Four push keys for the control panel of an outdoor mower, which is rained on and hosed. Sizes in mm, from the middle of the key row on the panel's underside:
- The panel is 2.5 thick, with a 1 mm clear sheet on top.
- It has four openings of 13 × 10 at x ±9.5 and ±28.5.
- A frame of 75.4 × 15.4 inside hangs from the underside around the row, 3 deep.
- A circuit board is screwed up below, its top face 8.0 under the panel. Its four screws are all on one side of the row, 15 and 36.5 from the row's middle line. Once the panel is mounted, a rib of the lid below bears on the board's underside along the row.
- On the board, under each opening, sits a small push switch up to 5 high.
- A fingertip must find and press each key, and no water may reach the board.
- One per mower, 40,000 a year.

Four keys that move separately and still seal call for one elastic piece, so the mat is pressed from silicone.

The block is 76 × 16 mm and 8 mm deep, filling the space between panel and board. The frame grips it by 0.3 mm a side. A 0.7 mm bead runs round the top edge, and the board presses it against the panel. That is the seal. The display screws hold the board on one side of the row only, so the lid's rib must back it under the keys, or it would bend away from the mat.

The bead isn't squeezed flat. It is about 1 mm wide and 0.7 high, and the wall under it about 1.7 wide and 8 high, so the wall is (8 / 1.7) / (0.7 / 1) = 6.7 times as soft. It takes about 0.6 of the 0.7 mm, and the roof sinks with it.

Under each key the block is hollow, leaving a roof 0.7 mm thick. About 1.5 mm of this roof is free round the key and flexes when it is pressed. The keys are 12.4 × 9.4 mm, 0.3 mm clear of the openings, and rise 1.5 mm above the clear sheet as drawn, or about 0.9 mm once the roof has sunk. A 4 mm post under each ends 6.0 mm above the board while the mat is unsqueezed. The roof can sink by 0.6 mm, which leaves the post 0.4 mm clear of a 5 mm switch. A post that ended only 5.4 mm above the board would use up its gap as the roof sinks, and could press on the switch at rest, by up to 0.2 mm.

The part in CadQuery (millimetres):

```python
"""Key mat."""

import math
import cadquery as cq

SKIN = 2.5
DRAFT = 1.5
DISPLAY_Y = -54
DISPLAY_Z = 231
BOARD_T = 1.6
DISPLAY_AT = (0, DISPLAY_Y, 218.9)
KEYS_X = (-28.5, -9.5, 9.5, 28.5)
KEY_MAT = (76, 16, 2)


def tan(degrees):
    return math.tan(math.radians(degrees))


def oblong(w, l, r, z, inset=0.0):
    """A rounded rectangle at height z, moved inward by inset."""
    plan = cq.Sketch().rect(w - 2 * inset, l - 2 * inset).vertices().fillet(r - inset)
    return plan.moved(cq.Location(cq.Vector(0, 0, z)))


def drafted(w, l, r, root, tip, inset=0.0, draft=DRAFT):
    """The plan at height root, narrowing toward height tip."""
    return (
        cq.Workplane("XY")
        .placeSketch(
            oblong(w, l, r, root, inset),
            oblong(w, l, r, tip, inset + abs(tip - root) * tan(draft)),
        )
        .loft(ruled=True)
    )


def post(root, tip, d, draft=0.75):
    """A round boss of diameter d at height root, narrowing down to height tip."""
    height = root - tip
    return cq.Workplane(
        obj=cq.Solid.makeCone(
            d / 2, d / 2 - height * tan(draft), height, cq.Vector(0, 0, root), cq.Vector(0, 0, -1)
        )
    )


depth = DISPLAY_Z - SKIN - DISPLAY_AT[2] - BOARD_T

mat = drafted(*KEY_MAT, 0, -depth, draft=1)
pocket = drafted(16, 12.6, 1.5, -depth - 1, -0.7, draft=1)
# the posts clear a 5 mm switch even when the squeezed mat's roof sinks by 0.6
key = drafted(12.4, 9.4, 2, -0.4, 5).union(post(-0.4, 6 - depth, 4))
for x in KEYS_X:
    mat = mat.cut(pocket.translate((x, 0, 0))).union(key.translate((x, 0, 0)))

# bead that the board squeezes against the panel
bead = drafted(*KEY_MAT, -0.1, 0.7, 0.15, 20).cut(drafted(*KEY_MAT, 0.8, -0.2, 1.15, 20))

result = mat.union(bead)
```
